- Lower half of a clamp that holds a robot's cable loom beside a joint, so that only the length between clamps twists.
- Datum: middle of the seat, z upward, loom along x.
- The loom is 30 mm across and has a rubber wrap, 1 mm thick when squeezed. Its axis must lie at z = 29.
- Seat: two M6 threads at y = ±38, either in a flat cast pad or in the ends of two hexagon posts, 10 mm across flats.
- A cap with the other half of the eye closes it at z = 29; the same two screws go through both.
- Load: about 50 N in any direction and 2 N m of twist, by estimate, reversing at every stroke.
- Dry, clean air; up to 60 °C among the cables.
- Four in each robot: 1,200 a year.

The cables need a smooth eye that can't chafe or short them, which points to plastic. At 1,200 a year a mould might pay, but printing in PA12 needs no tool and lets the eye change with the loom.

The saddle is a block 90 × 20 × 29 mm with half a 32 mm eye in its top, so the split lies on the loom's axis. Under the eye 13 mm remains. On posts 76 mm apart, 50 N bends it with 50 × 76 / 4 = 950 N mm, and 2 N m of twist adds up to 2,000 / 2 = 1,000 N mm. Together they make 3.5 MPa, which is little for PA12.

Nylon creeps, and a screw that squeezes it would work loose. The two holes are therefore 8.8 mm, to take 8.5 mm steel sleeves that run through saddle and cap and carry the preload. The plastic only has to grip the wrap.

The eye's edges are rounded to 2 mm on both faces, because the loom would work the wrap against sharp ones at every stroke. Between the rounds, 16 mm of the full eye is left to grip. The cap's half needs the same 2 mm, which is asked of its designer before any are printed.

The model, in build123d:

```python
"""Harness clamp."""

import math
from collections import namedtuple
from build123d import *

ORIGIN = Location()
THREADS = {3: (0.5, 3.4, 5.5, 2.5), 4: (0.7, 4.5, 7, 3), 5: (0.8, 5.5, 8.5, 4), 6: (1, 6.6, 10, 5), 8: (1.25, 9, 13, 6), 10: (1.5, 11, 16, 8), 12: (1.75, 13.5, 18, 10), 16: (2, 17.5, 24, 14), 20: (2.5, 22, 30, 17)}


def rod(d, z0, z1, x=0, y=0):
    return Solid.make_cylinder(d / 2, abs(z1 - z0), Plane((x, y, min(z0, z1))))


def spots(points, at=ORIGIN):
    return [at * Pos(x, y, 0) for x, y in points]


class Bolts(namedtuple("Bolts", "m length grip places kind washer", defaults=["Screw", (0, 0, 0)])):
    """Screws of one size. Each place is the mouth of a tapped hole, with z toward the head. A washer is (bore, outside, thickness)."""

    def on(self, at):
        return self._replace(places=[at * p for p in self.places])

    @property
    def heads(self):
        return [p * Pos(0, 0, self.grip) for p in self.places]

    @property
    def deep(self):
        return self.length - self.grip - self.washer[2] + math.ceil(1.5 * THREADS[self.m][0])


def pierce(places, d, depth):
    """Plain holes, each from its place downward."""
    add([at * rod(d, -depth, 0) for at in places], mode=Mode.SUBTRACT)


CLAMP_HIGH = 29
CLAMP_EAR = 6.5
CLAMP_EYES = {"Trunk clamp": 46, "Harness clamp": 32}
CLAMP_SLEEVE, CLAMP_COLLAR = (6.3, 8.5), (13, 1.5)  # collared steel sleeves bear the screws' preload
CLAMP_BOLTS = Bolts(6, 45, CLAMP_HIGH + CLAMP_EAR + CLAMP_COLLAR[1], spots([(0, -38), (0, 38)]))
name = "Harness clamp"
cap = False

r, high = CLAMP_EYES[name] / 2, CLAMP_EAR if cap else CLAMP_HIGH
with BuildPart() as half:
    with BuildSketch(Plane.YZ):
        with Locations((0, CLAMP_HIGH)):
            if cap:
                Circle(r + CLAMP_EAR)
                Rectangle(90, 90, align=(Align.CENTER, Align.MAX), mode=Mode.SUBTRACT)
            Rectangle(90, high, align=(Align.CENTER, Align.MIN if cap else Align.MAX))
            Circle(r, mode=Mode.SUBTRACT)
    extrude(amount=10, both=True)
    fillet(half.edges().filter_by(GeomType.CIRCLE).group_by(SortBy.RADIUS)[0], 2)  # the eye's edges, so that they don't chafe the wrap
    pierce(CLAMP_BOLTS.heads, CLAMP_SLEEVE[1] + 0.3, CLAMP_BOLTS.grip)

result = half.part
```
